Each electrical feedthrough needs a leak-tight link between its ceramic and a stainless steel header. There are six per gauge, so 9,000 a year.

Heights are from the floor of the header's seat, which is 8.7 mm across and 0.4 deep. The alumina insulator stands on that floor. It is 5.9 mm across up to 1.6 mm, tapers out, and is 6.35 mm from 2.2 mm upward, where its surface is metallised, which adds 0.03 mm to the diameter. Both joints are brazed in a vacuum furnace.

The assembly is baked at 450 °C many times. Steel grows about 17.5e-6 per kelvin and alumina about 7e-6, and the ceramic must not crack. One side sees ultra-high vacuum, the other air.

Over a 430 K bake the steel outgrows the ceramic by about 0.029 mm across this diameter. Cooling from the braze, some 900 K, asks more: the steel then shrinks about 0.06 mm more than the ceramic. Something has to bend, and it should be this piece. I draw it from 0.2 mm Kovar strip, whose growth is near alumina's, as a thin tube with a foot turned outward. At 9,000 a year drawing pays for its tools, and it gives a seamless wall.

The bore is 6.45 mm, 0.05 mm clear of the bare ceramic all round; the metallising leaves a braze gap of 0.035 mm. The height is 3.4 mm, so the top 1.2 mm grips the full diameter. Below that, beside the neck, about 2 mm stays free: ten thicknesses in which the wall can flex.

The foot is 8.6 mm across, fits the seat and gives a flat face to braze. Its inside bend is 0.3 mm, more than one thickness, so it draws without cracking. Nickel plating lets the filler wet it.

The part in build123d (millimetres):

```python
"""Sleeve."""

from build123d import *

CERAMIC_PLAY = 0.1
INSULATOR_D = 6.35
SEAL_BORE = INSULATOR_D + CERAMIC_PLAY
SLEEVE_H, SLEEVE_T, SLEEVE_FOOT_D, SLEEVE_ROUND = 3.4, 0.2, 8.6, 0.3
SLEEVE_R = (SEAL_BORE + SLEEVE_T) / 2
SLEEVE_FOOT = [(SLEEVE_FOOT_D / 2, SLEEVE_T / 2), (SLEEVE_R, SLEEVE_T / 2)]


def drawn_wall(t, bend, *corners):
    """Sheet of thickness t, turned about the axis through corners (r, z) of its middle."""
    with BuildPart() as wall:
        with BuildSketch(Plane.XZ):
            with BuildLine():
                FilletPolyline(*corners, radius=bend + t / 2)
            trace(line_width=t)
        revolve(axis=Axis.Z)
    return wall.part


result = drawn_wall(SLEEVE_T, SLEEVE_ROUND, *SLEEVE_FOOT, (SLEEVE_R, SLEEVE_H))
```
